In a brace's right ankle joint, one piece is fixed to the foot, turns on the pivot and works two spring plungers. Please design it. Datum: the pivot's centre, x forward, y up, z outward.

- **Pivot:** a bronze bushing, 8.95 mm outside, which your piece turns on.
- **Housing:** a slot 4.2 mm wide, closed 7.5 mm above the pivot.
- **Plungers:** flat hardened faces, 6.65 mm across, at x = ±11. With the foot square both rest at y = −0.5. Turning the foot by 30° either way must lift one of them to about y = 5.9.
- **Foot shell:** a wall that leans inward by 3° toward the sole. Six M4 screws at x = −13, 18 and 49, in two rows 12 mm apart about y = −32.3. The wall's face there is at z = −2.7. A shoe closes over the screws.

With one plunger locked, a 25 kg child stands on the ball of the foot, 85 mm ahead of the pivot. Sweat; ten a year.

Locked, the foot's moment is 25 × 9.81 × 0.085 = 20.8 N·m. A lobe 11.3 mm from the pivot turns that into 1840 N on a plunger.

Each lobe has a 5 mm radius, centred 5.5 mm below the pivot, so its top is at −0.5 mm with the foot square and rises to 5.9 mm at 30°. Along a line 4 mm wide that is √(1840 × 110,000 / (π × 4 × 5)) = 1.8 GPa. That rules out soft stainless, so I use 420, cut by laser from 4 mm sheet, bent by 3° and then hardened. A laser's edge is too rough and too far from square for the lobes' line contact, and it holds only about 0.1 mm, where the bushing has 0.05 mm of play. So the laser leaves 0.3 mm of metal in the pivot hole and on the lobes. Before the bend the hole is reamed to 9 mm and the lobes are milled to size; after hardening the lobes are polished.

Between the lobes, an eye of 7 mm radius round the 9 mm hole turns under the slot's end with 0.5 mm to spare. The neck is 30 mm wide: 20,800 / (4 × 30² / 6) = 35 MPa. The cross plate, 74 × 24 mm, spreads the moment over all six screws. It reaches further forward than back, as the screws do, which makes the piece right-handed. The holes are countersunk, so no head presses on the shoe.

The part in build123d (millimetres):

```python
"""Stirrup right."""

import math
from build123d import *

CLEAR = {2.5: 2.9, 3: 3.4, 4: 4.5, 5: 5.5}
SINK = 2.26  # countersink over the thread's size, for ISO 10642 heads
PAIR = 12  # between the two rows of screws
SHELL_DRAFT = 3
STIRRUP_T = 4
EYE_R = 7
EYE_ROOT = 1.6
LOBE_X, LOBE_DROP, LOBE_R = 11.3, 5.5, 5  # the stirrup's two hardened lobes, on which the plungers' flat faces bear along a line
STIRRUP_W, STIRRUP_BEND_Y, STIRRUP_BEND_R, STIRRUP_HOLES, STIRRUP_END_R = 30, -19, 6, 13, 4
STIRRUP_FOOT, STIRRUP_ROWS = (-19, 55, 24), (-13, 18, 49)  # its cross plate (from, to, height) and its three pairs of screws
BUSHING_D = 9


def sin(a):
    return math.sin(math.radians(a))


def cos(a):
    return math.cos(math.radians(a))


def polar(r, a):
    return Vector(r * cos(a), r * sin(a))


def turned(points):
    """A solid of revolution about z through (diameter, z)."""
    with BuildPart() as part:
        with BuildSketch(Plane.XZ):
            with BuildLine():
                Polyline(*[(d / 2, z) for d, z in points], close=True)
            make_face()
        revolve(axis=Axis.Z)
    return part.part


def bore(d, z0, z1, lead0=0.0, lead1=0.0):
    """A hole from z0 up to z1, with a lead-in at either mouth."""
    low = [(d + 2 * lead0, z0), (d, z0 + lead0)] if lead0 else [(d, z0)]
    high = [(d, z1 - lead1), (d + 2 * lead1, z1)] if lead1 else [(d, z1)]
    return turned([(0, z0), *low, *high, (0, z1)])


def sink_depth(d):
    return (SINK * d - CLEAR[d]) / 2


def strip_walk(start, heading, steps, t):
    """Stations (point, heading, centre of the bend before it) along a strip's middle; steps are (straight, turn, inner radius)."""
    at, stations = Vector(start), [(Vector(start), heading, None)]
    for run, turn, radius in steps:
        at += polar(run, heading)
        stations.append((at, heading, None))
        if turn:
            reach = math.copysign(radius + t / 2, turn)
            centre, heading = at + polar(reach, heading + 90), heading + turn
            at = centre - polar(reach, heading + 90)
            stations.append((at, heading, centre))
    return stations


def strip(start, heading, steps, t, width):
    """A bent strip: its section lies in y and z, its width along x."""
    stations = strip_walk(start, heading, steps, t)
    with BuildPart() as part:
        with BuildSketch(Plane.YZ):
            with BuildLine():
                for side in (t / 2, -t / 2):
                    for (p, a, _), (q, b, centre) in zip(stations, stations[1:]):
                        p, q = p + polar(side, a + 90), q + polar(side, b + 90)
                        if centre is None:
                            Line(p, q)
                        else:
                            ThreePointArc(p, centre + (p - centre).rotate(Axis.Z, (b - a) / 2), q)
                for p, a, _ in (stations[0], stations[-1]):
                    Line(p + polar(t / 2, a + 90), p - polar(t / 2, a + 90))
            make_face()
        extrude(amount=width / 2, both=True)
    return part.part


STIRRUP_SCREWS = [(x, up * PAIR / 2) for x in STIRRUP_ROWS for up in (1, -1)]
STIRRUP_STRIP = ((EYE_R + 1, 0), 180, [(EYE_R + 1 - STIRRUP_BEND_Y, SHELL_DRAFT, STIRRUP_BEND_R), (STIRRUP_HOLES, 0, 0)])
STIRRUP_CORNER = strip_walk(*STIRRUP_STRIP, STIRRUP_T)[2][0]
STIRRUP_SEAT = Location((0, STIRRUP_CORNER.X, STIRRUP_CORNER.Y), (SHELL_DRAFT, 0, 0)) * Pos(0, -STIRRUP_HOLES, -STIRRUP_T / 2)  # amid its screws


def stirrup_profile(end):
    """An eye between two lobes, which lift the plungers."""
    w, lobe, reach = STIRRUP_W / 2, Vector(LOBE_X, -LOBE_DROP), EYE_R + EYE_ROOT
    spread = math.acos((reach ** 2 + lobe.length ** 2 - (LOBE_R + EYE_ROOT) ** 2) / (2 * reach * lobe.length))
    hollow = lobe.normalized().rotate(Axis.Z, math.degrees(spread)) * reach
    eye, rise, flank = hollow * (EYE_R / reach), lobe + (hollow - lobe).normalized() * LOBE_R, (w, lobe.Y + math.sqrt(LOBE_R ** 2 - (w - LOBE_X) ** 2))
    with BuildSketch() as sketch:
        with BuildLine():
            RadiusArc((0, EYE_R), eye, EYE_R)
            RadiusArc(eye, rise, -EYE_ROOT)
            RadiusArc(rise, flank, LOBE_R)
            Polyline(flank, (w, end), (0, end))
            mirror(about=Plane.YZ)
        make_face()
    return sketch.sketch


def stirrup_foot_profile():
    back, front, height = STIRRUP_FOOT
    with BuildSketch() as sketch:
        with Locations(((back + front) / 2, 0)):
            RectangleRounded(front - back, height, STIRRUP_END_R)
    return sketch.sketch


with BuildPart() as stirrup:
    add(strip(*STIRRUP_STRIP, STIRRUP_T, 2 * STIRRUP_W))
    extrude(stirrup_profile(2 * STIRRUP_BEND_Y - STIRRUP_HOLES), STIRRUP_W, both=True, mode=Mode.INTERSECT)
    with BuildSketch(STIRRUP_SEAT):
        add(stirrup_foot_profile())
    extrude(amount=STIRRUP_T)
    add(bore(BUSHING_D, -STIRRUP_T, STIRRUP_T), mode=Mode.SUBTRACT)
    with Locations(*[STIRRUP_SEAT * Pos(x, y) for x, y in STIRRUP_SCREWS]):
        add(bore(CLEAR[4], 0, STIRRUP_T, 0, sink_depth(4)), mode=Mode.SUBTRACT)

result = stirrup.part
```
